Regrind falls from a granulator's screen into a bin that slides out to the front. Your part is the bin's rear wall, which should bring the chips forward to a suction tube over the floor.

Heights are from the top of the bin's rails, depths from the chamber's front face. The floor is 50 mm wide, lies at −204 mm and ends 120 mm back. The bin's sides flare from it to 268 mm apart at −19 mm, then stand upright.

Behind the bin, the screen cradle's back plate has its front face at 269 mm and its lower edge at +11 mm. No chips may fall between the two. The cradle's other plates end at +22 mm. With the cradle shut, the bin must slide out beneath them. If the cradle's knob is unscrewed with the bin still in, they sink 1.4 mm above your part and must not land on it.

The wall carries only loose chips, as the rails take the push when the bin is shut. It is wiped at each colour change, and no coating may get into the plastic. We need 300 a year.

Only loose chips load this wall, so 1 mm sheet is enough. Stainless steel is left bare, with no paint to wear into the regrind. The blank is cut by laser and folded once.

The lower panel rises from the floor's end to 268 mm back and 19 mm below the rails. That is 185 mm up over 148 mm, or 51°, so chips from the rear of the screen slide forward to the tube. The panel widens from 50 to 268 mm with the bin's sides, and closes their ends.

Above the fold the wall stands upright for 36 mm and ends 17 mm above the rails. It laps the cradle's back plate by 6 mm, with 1 mm between them, which closes the path for chips. The cradle's other plates are 5 mm higher, so the bin slides out beneath them while the cradle is shut. If they sink 1.4 mm with the bin in, 3.6 mm is left above this wall. The fold has an inside radius of 1.5 mm, which a cloth can reach.

The model, in CadQuery:

```python
"""Bin back."""

import math
import cadquery as cq

SIDES = (-1, 1)


def heading(a, b):
    return math.atan2(b[1] - a[1], b[0] - a[0])


CHAMBER_W = 270
RAIL_TOP = 403
BIN_L = 268
BIN_T = 1
BIN_BEND = 1.5
BIN_W = CHAMBER_W - 2
BIN_FLOOR_W = 50
BIN_KNEE = 384
BIN_FLOOR = 199
BIN_BACK_TOP = 420  # clear of the cradle's other plates when they sink
BIN_FLOOR_Y = (52, 120)
BIN_LAND = 3

foot = (BIN_FLOOR_Y[1], BIN_FLOOR - RAIL_TOP)
knee = (BIN_L, BIN_KNEE - RAIL_TOP)
top = (BIN_L, BIN_BACK_TOP - RAIL_TOP)


def panel(a, b, first, last):
    """Outline of the sheet on the face that runs from a to b in the side view, as a thick slab."""
    angle = heading(a, b)
    length = math.dist(a, b)
    half = [
        *[(first, s * BIN_LAND) for s in SIDES],
        *[(last, length + s * BIN_LAND) for s in SIDES],
    ]
    plane = cq.Plane(
        origin=(0, *a),
        xDir=(1, 0, 0),
        normal=(0, -math.sin(angle), math.cos(angle)),
    )
    return (
        cq.Workplane(plane)
        .polyline([*[(-u, v) for u, v in half[::-1]], *half])
        .close()
        .extrude(BIN_BEND + BIN_T, both=True)
    )


# Section of the folded sheet: the metal lies to the left of foot, knee and top
lean = heading(foot, knee)
inner_foot = (foot[0] - BIN_T * math.sin(lean), foot[1] + BIN_T * math.cos(lean))
inner_knee = (knee[0] - BIN_T, knee[1] + BIN_T * math.tan((math.pi / 2 - lean) / 2))
inner_top = (top[0] - BIN_T, top[1])

sheet = (
    cq.Workplane("YZ")
    .polyline([foot, knee, top, inner_top, inner_knee, inner_foot])
    .close()
    .extrude(BIN_W, both=True)
    .edges(cq.selectors.NearestToPointSelector((0, *knee)))
    .fillet(BIN_BEND + BIN_T)
    .edges(cq.selectors.NearestToPointSelector((0, *inner_knee)))
    .fillet(BIN_BEND)
)

result = (
    panel(foot, knee, BIN_FLOOR_W / 2, BIN_W / 2)
    .union(panel(knee, top, BIN_W / 2, BIN_W / 2))
    .intersect(sheet)
)
```
